This arm presses a roller against the mower's drive belts to engage the flails. Datum is its pivot, with x forward and z up, in the engaged position. A 25 mm boss is welded in at the pivot. The roller's M12 bolt is at x 102, z 54, and the roller's middle lies 43 mm to one side of the arm.

Two 11.1 mm pins are welded in for springs. One at x 10, z 58 is pulled rearward with 355 N to engage. The other, at x 67, z 46, has a return spring of about 30 N. Both springs pull 21 mm from the arm's middle, on the side away from the roller. The arm swings 28 degrees to release. A neighbouring lever's hub begins 77 mm behind the pivot, in the same plane. Dust, damp and engine vibration; 300 a year.

Four holes in one plane make this a plate. The engaging spring gives about 355 N × 58 mm = 21 N m; less the return spring's 2 N m, the roller presses with about 160 N at 115 mm from the pivot.

In its own plane the plate hardly notices that. The offsets are what matter: the roller's 43 mm twists the arm with 6.9 N m, and the engaging spring's 21 mm adds 7.5 N m near the boss. Mild steel 6.35 mm thick keeps the roller's share to about 14 MPa and some 0.2 degrees, so the roller stays nearly square to the belts, and both together stay far below yield.

The outline is a taut line round three circles: radius 23 mm at the boss, 18 at the roller and 14 at the engaging pin. That leaves at least 8 mm of metal round each hole and keeps well clear of the lever's hub.

It is laser-cut, with 0.2 to 0.4 mm of play for the pins and boss before welding, and zinc-plated afterwards.

CAD program (build123d, mm):

```python
"""Clutch arm, engaged. Drawn in the mower's side view: x runs rearward, y is the brief's z, and the pivot is at CLUTCH, not at the origin."""

import math
from functools import cache
from build123d import *

T6 = 6.35
CLUTCH = (137, 294)
JOCKEY = (35, 348)
CLUTCH_HORN = (127, 352)
SPRING_EYE = (70, 340)
PIN_D = 11.112


def polar(r, angle, about=(0, 0)):
    return about[0] + r * math.cos(math.radians(angle)), about[1] + r * math.sin(math.radians(angle))


def heading(a, b):
    return math.degrees(math.atan2(b[1] - a[1], b[0] - a[0]))


def tangents(wheels):
    """For a band running clockwise over wheels (x, z, r), r negative where it bends back: the direction from each centre to where the band leaves it."""
    return [heading(a, b) + math.degrees(math.acos((a[2] - b[2]) / math.dist(a[:2], b[:2]))) for a, b in zip(wheels, wheels[1:] + wheels[:1])]


def band(wheels, out=0):
    """That band's line, moved out by so much."""
    angles, edges = tangents(wheels), []
    for k, (wheel, leave) in enumerate(zip(wheels, angles)):
        arrive, ahead, r = angles[k - 1], wheels[(k + 1) % len(wheels)], wheel[2] + out
        wrap = (arrive - leave) % 360 if wheel[2] > 0 else -((leave - arrive) % 360)
        edges.append(Edge.make_three_point_arc(*(polar(r, a, wheel) for a in (arrive, arrive - wrap / 2, leave))))
        edges.append(Edge.make_line(polar(r, leave, wheel), polar(ahead[2] + out, leave, ahead)))
    return Wire(edges)


def hull(*wheels, out=0):
    return Face(band(list(wheels), out))


def plate(face, t):
    extrude(face, amount=t / 2, dir=(0, 0, 1), both=True)


def holes(d, *spots, plane=Plane.XY, depth=30):
    with Locations(*[plane.location * Pos(*spot) for spot in spots]):
        Cylinder(d / 2, depth, mode=Mode.SUBTRACT)


@cache
def make_clutch_arm():
    with BuildPart() as arm:
        plate(hull((*JOCKEY, 18), (*CLUTCH_HORN, 14), (*CLUTCH, 23)), T6)
        holes(25.4, CLUTCH)
        holes(12.3, JOCKEY)
        holes(PIN_D + 0.2, CLUTCH_HORN, SPRING_EYE)
    return arm.part


result = make_clutch_arm()
```
